- Squeezes the two flanges of a folding drone arm together; a crew member opens and closes it by hand key, many times a week.
- Datum: the face on which the flanges meet; x into the arm's flange.
- Root flange, x from -18 to 0: aluminium, tapped M10 right through.
- Arm flange, x from 0 to 18: 10.5 mm hole to x = 13 with a countersunk mouth, then M10 thread to x = 18.
- Wedge-locking washers on the arm flange: 10.7 mm bore, 16.6 outside, 2 high.
- The screw must stay in the arm's flange when undone, and must not jam the joint if it sticks out while the arm closes.
- Load: up to 20.5 kN of pull in one screw.
- Room round the head: 24 mm across.
- Rain and dust.
- 800 a year.

To stay captive, the screw needs a waist that passes the arm flange's thread. M10 has a core of 8.5 mm, so the waist is 8 mm. It is also the weakest section: 20.5 kN on 50.3 mm² is 408 MPa, which calls for 42CrMo4, quenched and tempered to a yield of at least 750 MPa. Soft, it yields at about 420 MPa, and tightening twists the waist as well.

The thread is only 12 mm long, at the tip. Tight, it sits from 1 to 13 mm deep in the root flange. After 13 mm of travel, nearly nine turns, it is clear of the root and lies inside the arm flange's plain hole. A 2 mm taper behind the thread lets the closing arm push a loose screw back.

The head is 17 mm across, just covering the washers, and 12 mm high, with an 8 mm hexagon 7 mm deep for a stout key. No standard screw has this waist and short thread, so it is turned from quenched and tempered bar, then coated with black zinc flake; blackening alone would let it rust in the rain.

The waist runs into the head with a radius of 1 mm, because in a sharp corner the changing pull in flight could start a crack. At 10 mm across, the radius still fits the washers' 10.7 mm bore.

The part in CadQuery (millimetres):

```python
"""Lock screw. Its origin is the middle of the head's seat, at x = 20 from the brief's datum; z runs from tip to head, along the brief's x."""

import math

import cadquery as cq

FLANGE_T = 18
LOCK_D = 10
LOCK_THREAD = 12
LOCK_HEAD_D, LOCK_HEAD_L, LOCK_KEY, LOCK_KEY_DEPTH = 17, 12, 8, 7
LOCK_WASHER = (10.7, 16.6, 2)  # bore, outside and height of a wedge-locking pair
LOCK_SHOULDER = 2
LOCK_NECK_R = 1  # between waist and head, against cracks; it stays inside the washers' bore
LOCK_SEAT_X = FLANGE_T + LOCK_WASHER[2]

LOCK_TIP, LOCK_WAIST_D = -LOCK_SEAT_X - LOCK_THREAD - 1, 8  # the waist keeps the screw captive in the arm's flange

shoulder = LOCK_TIP + LOCK_THREAD
screw = (
    cq.Workplane("XZ")
    .moveTo(0, LOCK_TIP)
    .lineTo(LOCK_D / 2 - 1, LOCK_TIP)
    .lineTo(LOCK_D / 2, LOCK_TIP + 1)
    .lineTo(LOCK_D / 2, shoulder)
    .lineTo(LOCK_WAIST_D / 2, shoulder + LOCK_SHOULDER)
    .lineTo(LOCK_WAIST_D / 2, -LOCK_NECK_R)
    .tangentArcPoint((LOCK_WAIST_D / 2 + LOCK_NECK_R, 0), relative=False)
    .lineTo(LOCK_HEAD_D / 2, 0)
    .lineTo(LOCK_HEAD_D / 2, LOCK_HEAD_L - 1)
    .lineTo(LOCK_HEAD_D / 2 - 1, LOCK_HEAD_L)
    .lineTo(0, LOCK_HEAD_L)
    .close()
    .revolve(360, (0, 0, 0), (0, 1, 0))
)

head_top = cq.Workplane("XY", origin=(0, 0, LOCK_HEAD_L))
socket_key = head_top.polygon(6, LOCK_KEY / math.cos(math.pi / 6)).extrude(-LOCK_KEY_DEPTH)
rod = head_top.circle((LOCK_KEY - 0.1) / 2).extrude(-(LOCK_KEY_DEPTH + 0.5))

result = screw.cut(socket_key).cut(rod)
```
